In a camera's two-curtain shutter this drum winds the second curtain, 66 mm high and 0.3 mm thick, at 14 mm radius, and runs free on a fast-turning 5 mm steel shaft. Measured from its mid-height, a latch must catch it between 33.4 and 36.4 mm up, at up to 16.2 mm radius, against a spring torque of 65 N mm; a 7 mm rubber-sleeved pin at 9.4 mm radius reaches 10.4 mm into its lower end, stands 221° anticlockwise from the latch face seen from above, drives the drum anticlockwise to cock it, and must then run back 280° alone. A bronze contact leaf takes flash current from the latched drum, the curtain must start quickly, and 200 drums are made a year.

The spring must speed up drum and curtain together, so the drum is aluminium 6061 and bored out: six 7 mm holes, 57 mm deep, leave a 1.2 mm outer wall.

It is turned to 28 mm over 66.8 mm, with 29.2 mm flanges that guide the cloth's edges. A sintered bronze bush in each end of the 9 mm bore runs on the shaft.

The tooth on the upper flange rises 1.6 mm with a radial face. The latch carries only 65 / 15.4 = 4 N there. A small hole clears the tooth's root, so the latch seats on the flat face.

The lower end has a milled track, 7.6 mm wide and 11 mm deep, sweeping 290°. Its end takes the pin's push, and the rest lets the pin run back its 280°.

The drum is anodised black, but tooth and bore are masked, because the coat would block the flash current.

The model, in OpenSCAD:

```openscad
// Centre drum. Runs free on the shaft: the second curtain follows the first at a fixed time, so the slit widens as both speed up.

$fn = 96;
eps = 0.01;

DRUM_R = 14;
TRAVEL = 280;
CENTRE_HALF = 33.4;
TOOTH_T = 3;
CENTRE_END = CENTRE_HALF + TOOTH_T;
BOLT_ANGLE = 61;
PICK_R = 9.4;
PICK_D = 7;
TRACK_W = 7.6;
TRACK_DEPTH = 11;
TRACK_START = BOLT_ANGLE + 180 - (TRACK_W - PICK_D) / 2 / PICK_R * 180 / PI;
TRACK = [TRACK_START, TRACK_START - (TRAVEL + 10)];
NOSE_ANGLE = 20;
NOSE_R = 14.7;
TOOTH_R = 16.2;

end = CENTRE_END;
base = NOSE_R - 0.1;
root = polar(1.25, NOSE_ANGLE - 90, polar(base, NOSE_ANGLE));

function polar(r, angle, about = [0, 0]) = about + r * [cos(angle), sin(angle)];

// Points along an arc, without its last one, so that arcs can be chained
function arc(r, start, stop, about = [0, 0]) =
    let (n = ceil($fn * abs(stop - start) / 360))
    [for (i = [0 : n - 1]) polar(r, start + (stop - start) * i / n, about)];

// Centre of the circle through three points
function centre(a, b, c) =
    let (u = b - a, v = c - a, uu = u * u, vv = v * v)
    a + [v[1] * uu - u[1] * vv, u[0] * vv - v[0] * uu] / (2 * cross(u, v));

function arc_through(a, b, c) =
    let (m = centre(a, b, c), p = a - m, q = c - m)
    arc(norm(p), atan2(p[1], p[0]), atan2(q[1], q[0]), m);

// A round-ended slot along an arc about the origin, between two falling angles
module arc_slot(r, angles, width) {
    start = angles[0];
    stop = angles[1];
    polygon(concat(
        arc(r + width / 2, start, stop),
        arc(width / 2, stop, stop - 180, polar(r, stop)),
        arc(r - width / 2, stop, start),
        arc(width / 2, start + 180, start, polar(r, start))
    ));
}

// A disc with one tooth: a radial face, then a slope back to the disc
module tooth() {
    linear_extrude(TOOTH_T)
        difference() {
            polygon(concat(
                [polar(base, NOSE_ANGLE)],
                arc(TOOTH_R, NOSE_ANGLE, NOSE_ANGLE + 8),
                arc_through(
                    polar(TOOTH_R, NOSE_ANGLE + 8),
                    polar((TOOTH_R + base) / 2, NOSE_ANGLE + 24),
                    polar(base, NOSE_ANGLE + 40)
                ),
                arc(base, NOSE_ANGLE + 40, NOSE_ANGLE + 360)
            ));
            // clears the root of the tooth
            translate(root) rotate(NOSE_ANGLE) circle(d = 2.5);
        }
}

difference() {
    union() {
        // drum
        cylinder(r = DRUM_R, h = 2 * CENTRE_HALF, center = true);
        // flange
        mirror([0, 0, 1])
            translate([0, 0, CENTRE_HALF])
                cylinder(r = base, h = TOOTH_T);
        translate([0, 0, CENTRE_HALF]) tooth();
    }

    cylinder(d = 9, h = 2 * (end + eps), center = true);

    // for lightness
    translate([0, 0, end - 57])
        for (k = [0 : 5])
            translate(polar(9.3, 45 + 60 * k))
                cylinder(d = 7, h = 57 + eps);

    translate([0, 0, -end - eps])
        linear_extrude(TRACK_DEPTH + eps)
            arc_slot(PICK_R, TRACK, TRACK_W);
}
```
